A carriage slides on two parallel rails. On one of them the bearing must guide it front to back but give way across the beam, since the rails are never exactly parallel.
- Rail: hard-anodised aluminium bead, 9.9 to 10 mm, on a 4.5 mm neck. The neck leaves at 45 degrees to the direction of float.
- Float wanted: 0.2 mm each way, toward and away from the other rail.
- Housing: 13 mm bore, 29 mm long, with a 6.4 mm mouth over the neck.
- A 4 mm dowel enters from the front at the middle of the housing's length, square to the float and 135 degrees from the neck. Its tip is 5.4 mm from the axis.
- Load: about 30 N front to back, at up to 1 m/s.
- No oil or grease. It must slide out for replacement.
- 600 a year.

Dry running at 1 m/s calls for a polymer with solid lubricant, a bearing grade that is worked like acetal. The mouth cuts into the back of the bore and leaves about 5.9 mm of the bead's 10 mm width to bear there. The pressure is still low: 30 / (5.9 x 29) = 0.18 MPa. At 1 m/s that makes 0.18 MPa m/s, about half of the 0.34 that such a grade takes.

At 600 a year I machine the sleeve from rod instead of moulding it: the outside is turned, the oval bore and the mouth are milled. There is then no draft, and it bears over its full 29 mm. The outside is 12.97 mm, an easy slide in the housing.

The bore is an oval, 10.05 mm wide front to back and 10.45 mm long across the beam. That gives the 0.2 mm of float each way without loosening the guided direction. At its thinnest the wall is 1.26 mm.

The mouth is 5.8 mm wide, 0.65 mm clear of the neck on each side, of which the float uses about 0.14 mm. A 4.1 mm hole takes the dowel, which keeps the oval pointing the right way and stops the liner from creeping out.

CAD program (CadQuery, mm):

```python
"""Floating liner. Its axis is z and its mouth faces +x, so the brief's front lies midway between -x and -y, and the other rail midway between +x and -y."""

import cadquery as cq

LEAD_IN = 0.3
SLIP = 0.03  # play of the liner in its housing

HOUSING_LENGTH = 29
HOUSING_BORE_D = 13
LINER_OD, LINER_ID, LINER_MOUTH, LINER_FLOAT = HOUSING_BORE_D - SLIP, 10.05, 5.8, 0.4
MOUTH_ANGLE = 45  # the liner's mouth lies over the rail's neck
PIN_HOLE_D = 4.1
PIN_HOLE_DEPTH = (LINER_OD - LINER_ID) / 2 + 0.6

lead_in = (
    cq.Workplane("XZ")
    .polyline([
        (0, HOUSING_LENGTH / 2 - LEAD_IN),
        (LINER_ID / 2, HOUSING_LENGTH / 2 - LEAD_IN),
        (LINER_ID / 2 + LEAD_IN, HOUSING_LENGTH / 2),
        (0, HOUSING_LENGTH / 2),
    ])
    .close()
    .revolve(360, (0, 0, 0), (0, 1, 0))
)

mouth = cq.Workplane("XY").box(LINER_OD, LINER_MOUTH, HOUSING_LENGTH, centered=(False, True, True))

pin_hole = (
    cq.Workplane("XZ")
    .workplane(offset=LINER_OD / 2)
    .circle(PIN_HOLE_D / 2)
    .extrude(-PIN_HOLE_DEPTH)
    .rotate((0, 0, 0), (0, 0, 1), -MOUTH_ANGLE)
)

sleeve = (
    cq.Workplane("XY")
    .circle(LINER_OD / 2)
    .slot2D(LINER_FLOAT + LINER_ID, LINER_ID, -MOUTH_ANGLE)
    .extrude(HOUSING_LENGTH / 2, both=True)
    .cut(lead_in)
    .cut(lead_in.mirror("XY"))
    .cut(mouth)
    .cut(pin_hole)
)

result = sleeve
```
